- A frame round the lower face of a humanoid's head, from cheek to cheek under the chin. It protects the edge of the dark face panel.
- Datum: centre of the neck's top; y backward, z up.
- It lies on the skull's front, whose half width is 47.5 mm at z = 0 and 66 at z = 80, and whose foremost line runs from y = -77 to -85.
- The face panel stands 1.8 mm off the skull. Its edge rounds off the corners (x, z) = (±55, 92), (±51, 45), (±41, 10) and (±20, -12).
- The skull's rear half begins at y = 18.
- Under the chin the skull's front ends at z = -21. From there its edge rounds off the corners (x, z) = (±22, -21) and (±43, 7) and rises toward (±80, 28).
- Round ear pieces, 62 mm across the skirt, are centred at x = ±69, y = -14, z = 76 and rest on this part.
- Hands often take hold of the chin.
- 300 a year, in a metallic colour.

It carries only its own weight and the ears, but people grip it, so it must not lift at an edge. I bond it to the skull over nearly its whole back, with a 0.2 mm glue line, and leave out screws that would show on the face. Along the whole lower edge about 4 mm hang below the skull and have no glue. A finger can hook behind them, and the glue above must hold that pull, at the chin on only 8 of the frame's 12 mm.

PC-ABS is moulded to the skull's curve and painted for the metallic colour. The frame is one U-shaped piece, so no joint falls on the chin. It pulls straight off the mould to the front.

The wall is 3.4 mm thick, and its face stands 3.6 mm off the skull, 1.8 mm higher than the panel beside it. The panel's edge is therefore sheltered, and fingers can't catch it. Between the two runs a 0.9 mm seam.

People grip the frame's own edges too. They are cut straight to the front through the sloping cheeks, which alone would leave a sharp wedge of about 30 degrees along that seam, and of about 20 at the upper ends. Another would lie at the back of the lower edge, on both sides of the chin, just where a finger hooks in. Both edges are therefore rounded to 0.5 mm, and the first round runs on over the upper corners, which are rounded in outline as well. Toward the seam it falls by at most 1 mm, so the frame still stands 0.8 mm above the panel there.

The cheeks are broad enough at z = 76 to give the ear pieces a continuous seat. A pair of short grooves, 0.6 mm deep, marks the chin.

CAD program (CadQuery, mm):

```python
"""Jaw frame."""

import math
import cadquery as cq

Z = cq.Vector(0, 0, 1)


def section(x, y0, y1, z0, z1, above, below, slope):
    """The outline across the skin at height x: y0 to y1 wide at MID, z0 to z1 from front to back. above, below: 2 an ellipse, 3 full, 6 nearly square. Both halves lean in from MID by slope, the draft."""
    y, half, edges = (y0 + y1) / 2, (y1 - y0) / 2, []
    for high, power in ((z1 - MID, above), (z0 - MID, below)):
        lean = min(slope * abs(high), 0.6 * half)
        fine = []
        for k in range(401):
            t = k * math.pi / 400
            r = abs(math.sin(t)) ** (2 / power) if 0 < k < 400 else 0
            wide = math.copysign(abs(math.cos(t)) ** (2 / power), math.cos(t))
            fine.append(cq.Vector(y + (half - lean * r) * wide, MID + high * r, x))
        run = [0]
        for a, b in zip(fine, fine[1:]):
            run.append(run[-1] + (b - a).Length)
        points = [fine[0]]
        for k in range(1, 12):
            s = run[-1] * k / 12
            i = sum(length <= s for length in run) - 1
            points.append(fine[i] + (fine[i + 1] - fine[i]) * ((s - run[i]) / (run[i + 1] - run[i])))
        points.append(fine[-1])
        ways = [cq.Vector(-lean, way * high, 0).normalized() * (run[-1] / 12) for way in (1, -1)]
        edges.append(cq.Edge.makeSpline(points, tangents=ways, parameters=list(range(13)), scale=False))
    return cq.Wire.assembleEdges(edges)


def even(rows, least):
    """Rows at even steps, on curves that pass through the given ones and never overshoot them: a loft through uneven sections bulges."""
    steps = [math.hypot(b[0] - a[0], max(abs(v - u) for u, v in zip(a[1:5], b[1:5]))) for a, b in zip(rows, rows[1:])]
    rates = [[(v - u) / h for u, v in zip(a, b)] for a, b, h in zip(rows, rows[1:], steps)]
    slopes = [rates[0], *([2 * p * q / (p + q) if p * q > 0 else 0 for p, q in zip(a, b)] for a, b in zip(rates, rates[1:])), rates[-1]]
    out, count = [], max(min(round(sum(steps) / 18), 26), least)
    for i in range(count):
        s, k = i * sum(steps) / (count - 1), 0
        while k < len(steps) - 1 and s > steps[k]:
            s, k = s - steps[k], k + 1
        t, h = s / steps[k], steps[k]
        out.append([
            (1 + 2 * t) * (1 - t) ** 2 * a + t * (1 - t) ** 2 * h * p + t * t * (3 - 2 * t) * b + t * t * (t - 1) * h * q
            for a, b, p, q in zip(rows[k], rows[k + 1], slopes[k], slopes[k + 1])
        ])
    return out


def neighbours(rows):
    return [(rows[max(k - 1, 0)], rows[min(k + 1, len(rows) - 1)]) for k in range(len(rows))]


def laid(depth):
    """The rows that lie so deep under the skin, with their domed end."""
    rows = [
        (r[0], *(r[i] + depth * math.hypot(1, (b[i] - a[i]) / (b[0] - a[0])) * (1 if i % 2 else -1) for i in range(1, 5)), *r[5:])
        for r, (a, b) in zip(HEAD_SKIN, neighbours(HEAD_SKIN))
    ]
    z, left, right, front, back, *n = rows.pop()
    for f in (1, 0.99, 0.97, 0.93, 0.87, 0.8, 0.7, 0.6, 0.5, 0.4, 0.3, 0.2, 0.12):
        at = z - depth - (DOME - depth) * (1 - math.sqrt(1 - f * f))
        rows.append((at, left * f, right * f, MID + (front - MID) * f, MID + (back - MID) * f, *n))
    return even(rows, 10)


def hull(depth):
    """The solid whose surface lies so deep under the skin."""
    rows = laid(depth)
    steep = [min(math.hypot(1, max(abs(b[1] - a[1]), abs(b[2] - a[2])) / (b[0] - a[0])), 4) for a, b in neighbours(rows)]
    wires = [section(*r, math.tan(math.radians(SKIN_DRAFT)) * s) for r, s in zip(rows, steep)]
    return cq.Workplane(obj=cq.Solid.makeLoft(wires))


def height(rows, across, along):
    """How far the front surface stands off the widest line; 0 beyond the outline."""
    k = sum(r[0] <= along for r in rows)
    if not 0 < k < len(rows):
        return 0
    a, b = rows[k - 1], rows[k]
    low, high, front = (u + (v - u) * (along - a[0]) / (b[0] - a[0]) for u, v in zip(a[1:4], b[1:4]))
    n, out = a[6], min(abs(2 * across - low - high) / (high - low), 1)
    return abs(front - MID) * (1 - out**n) ** (1 / n)


SEAM = 0.9  # between two covers
DRAFT = 0.9  # of a moulded cover's edges and wells
BOND = 0.2  # glue line under a trim plate
GROOVE = 0.6  # depth of a seam that is only shown
PARTING = SEAM / 2


def both(*half):
    """A symmetric outline from the corners of one half."""
    return (*half, *((-p[0], *p[1:]) for p in half[::-1]))


def flipped(outline):
    return tuple((-p[0], *p[1:]) for p in outline)


def stencil(outline):
    """The room over an outline, from the cover's parting outward. Its sides lean as the dies need."""
    flat = [cq.Vector(p[0], p[1]) for p in outline]
    count = len(flat)
    turn = math.copysign(1, sum(a.cross(b).z for a, b in zip(flat, flat[1:] + flat[:1])))
    legs = [flat[(k + 1) % count] - flat[k] for k in range(count)]
    inward = [Z.cross(leg).normalized() * turn for leg in legs]
    reach = max(abs(r[3] - MID) for r in HEAD_SKIN) + 8
    rows = laid(OUTER)
    cuts = [[min(p[2] / legs[j].Length, 0.5) if len(p) > 2 else 0 for j in (k - 1, k)] for k, p in enumerate(outline)]
    wires = []
    for level in (PARTING, reach):
        corners = []
        for k, p in enumerate(flat):
            high = height(rows, p.x, p.y)
            mitre = (inward[k - 1] + inward[k]) * (1 / (1 + inward[k - 1].dot(inward[k])))
            p = p + mitre * (SEAM / 2 + math.tan(math.radians(DRAFT)) * (level - high))
            corners.append(cq.Vector(p.x, MID - level, p.y))
        ends = [[corners[k] + (corners[j % count] - corners[k]) * cut for j, cut in zip((k - 1, k + 1), cuts[k])] for k in range(count)]
        edges = []
        for k in range(count):
            if cuts[k][0]:
                edges.append(cq.Edge.makeBezier([ends[k][0], corners[k], ends[k][1]]))
            if cuts[k][1] + cuts[(k + 1) % count][0] < 0.999:
                edges.append(cq.Edge.makeLine(ends[k][1], ends[(k + 1) % count][0]))
        wires.append(edges)
    sides = [cq.Face.makeRuledSurface(a, b) for a, b in zip(*wires)]
    caps = [cq.Face.makeFromWires(cq.Wire.assembleEdges(edges)) for edges in wires]
    return cq.Workplane(obj=cq.Solid.makeSolid(cq.Shell.makeShell(sides + caps)))


def grooves():
    """What the seams take out of the cover's face."""
    (x0, z0), (x1, z1) = SEAM_LINE
    return (
        cq.Workplane("XZ", origin=(0, MID - PARTING + 0.2, 0))
        .center((x0 + x1) / 2, (z0 + z1) / 2)
        .slot2D(math.hypot(x1 - x0, z1 - z0) + SEAM, SEAM, math.degrees(math.atan2(z1 - z0, x1 - x0)))
        .extrude(120)
        .mirror("YZ", union=True)
        .cut(hull(OUTER + GROOVE))
    )


def even_rows(*rows):
    """Rows of a skin that is symmetric from left to right: (place, half width, front, back, fullness at the back, at the front)."""
    return tuple((z, -half, half, *rest) for z, half, *rest in rows)


HEAD_SKIN = even_rows(
    (-34, 42, -70, 52, 2.6, 2.6),
    (0, 47.5, -77, 60, 2.6, 2.6),
    (17, 53, -80, 68, 2.4, 2.4),
    (32, 59, -82, 76, 2.4, 2.4),
    (47, 63, -84, 83, 2.4, 2.4),
    (80, 66, -85, 90, 2.2, 2.4),
    (168, 66.5, -81, 86, 2.2, 2.4),
)
MID, SKIN_DRAFT, DOME = 18, 1.5, 70
FACE_EDGE = ((55, 92, 20), (51, 45, 30), (41, 10, 25), (20, -12, 20))
JAW = (*both((62, 126, 5), (82, 126), (82, 24), (45, 3, 12), (24, -25, 22)), *flipped(FACE_EDGE), *FACE_EDGE[::-1])
OUTER, INNER = -3.6, -BOND
SEAM_LINE = ((17, -8), (22, -28))

EDGE_ROUND = 0.5  # radius of the edges that hands meet


def is_low(edge):
    """Whether an edge lies on the frame's lower side, not on the panel's."""
    p = edge.positionAt(0.5)
    return p.z < 0.6 * abs(p.x) - 22


def jaw_frame():
    """The frame with its sharp edges rounded: those of its face along the panel and over the upper ends, and those of its back along the lower side. The grooves come last, since they cross a round."""
    frame = hull(OUTER).intersect(stencil(JAW)).cut(hull(INNER))
    back, face = sorted(frame.faces().vals(), key=lambda f: f.Area())[-2:]
    upper = [e for e in face.Edges() if not is_low(e) and e.positionAt(0.5).y < MID - 1]
    lower = [e for e in back.Edges() if is_low(e)]
    return frame.newObject(upper + lower).fillet(EDGE_ROUND).cut(grooves())


result = jaw_frame()
```
